The breaker's two hose couplings sit on an upright plate, welded edge-on to the outer cheek of the robot's second arm. A snagged hose can tug there with about 1 kN, 31 mm off the cheek. Reinforce the cheek just ahead of that plate, toward the tool.

Measure along the arm from its elbow pin, and up from the line through its two end pins. The coupling plate's front face meets the cheek along a line from (799, -27) to (806, 17). Ahead of it the 12 mm steel cheek is flat, from about 29 mm below the line to 31 mm above. A small roof is welded on above, its underside 26 mm over the line. The couplings pass 11 mm off the cheek's face. Don't go further than 950 mm from the elbow. The place gets knocked and wet. 150 a year.

Since the couplings leave only 11 mm, the reinforcement has to be flat: a 6 mm S355 pad, laser-cut and welded on the cheek. It brings the steel there from 12 to 18 mm, and still leaves at least 5 mm under the couplings.

The pad starts 815 mm from the elbow and ends at 914 mm. A start at 807 mm, about 1 mm ahead of the coupling plate's upper end, would be too close: the plate's front seam, about 4 mm wide, needs the same place, and the pad would not lie flat over it. The start at 815 mm leaves 9 mm at the narrowest for the plate's seam and the pad's, and 9 mm of steel behind the window. It is 44 mm high, from 20 mm below the pin line to 24 mm above. That leaves at least 8 mm of cheek below for a seam, but only 1 to 2 mm to the roof, so the upper edge stays unwelded. Left open, it would let water in behind the pad, to rust there. So the gap to the roof is filled with polyurethane sealant along the whole edge after priming, as far as the seam's ends at both corners, and the window's edge is welded all round. The front end leans slightly, and its two corners are rounded by 8 mm, so that the seam runs round the lower one without a stop; at the upper one it ends, short of the roof.

A window of 48 × 24 mm with 8 mm corners takes out steel in the middle and offers an inner edge for more weld.

The model below contains neither the sealant nor the weld seams.

The part in build123d (millimetres):

```python
"""Coupling foot."""

import math
from build123d import *

EYE = "eye"
FLANGE_T = 6
COUPLING_FOOT, COUPLING_FOOT_WINDOW = [(815, -20), (910, -20, 8), (914, 24, 8), (815, 24)], (824, -10, 872, 14, 8)  # its rear edge clears the coupling plate's front seam


def polar(length, angle, start=(0, 0)):
    return start[0] + length * math.cos(math.radians(angle)), start[1] + length * math.sin(math.radians(angle))


def heading(a, b):
    return math.degrees(math.atan2(b[1] - a[1], b[0] - a[0]))


def box_outline(x0, y0, x1, y1, radius=0):
    return [(x0, y0, radius), (x1, y0, radius), (x1, y1, radius), (x0, y1, radius)]


def contour(corners, plane=Plane.XY):
    """The sketch of an outline: straight edges that run tangent into its arcs."""
    wraps = [c[2] if c[-1] == EYE else 0 for c in corners]
    ways = [heading(a, b) + math.degrees(math.asin((ra - rb) / math.dist(a[:2], b[:2])))
            for a, b, ra, rb in zip(corners, corners[1:] + corners[:1], wraps, wraps[1:] + wraps[:1])]
    arcs = []
    for corner, wrap, way_in, way_out in zip(corners, wraps, ways[-1:] + ways, ways):
        if wrap:
            arcs.append((polar(wrap, way_in - 90, corner), polar(wrap, way_out - 90, corner), way_in))
        else:
            back = (corner[2] if len(corner) > 2 else 0) * abs(math.tan(math.radians(way_out - way_in) / 2))
            arcs.append((polar(-back, way_in, corner), polar(back, way_out, corner), way_in))
    with BuildSketch(plane) as sketch:
        with BuildLine():
            for (start, end, way), following in zip(arcs, arcs[1:] + arcs[:1]):
                if math.dist(start, end) > 1e-6:
                    TangentArc(start, end, tangent=polar(1, way))
                Line(end, following[0])
        make_face()
    return sketch.sketch


def bore_through(holes):
    """Holes (x, y, diameter) along z through the piece being built."""
    for x, y, diameter in holes:
        with Locations((x, y)):
            Hole(diameter / 2)


outline = COUPLING_FOOT
thickness = FLANGE_T
holes = ()
windows = [box_outline(*COUPLING_FOOT_WINDOW)]

with BuildPart() as piece:
    extrude(contour(outline), thickness, dir=(0, 0, 1))
    for window in windows:
        extrude(contour(window), thickness, dir=(0, 0, 1), mode=Mode.SUBTRACT)
    bore_through(holes)

result = piece.part
```
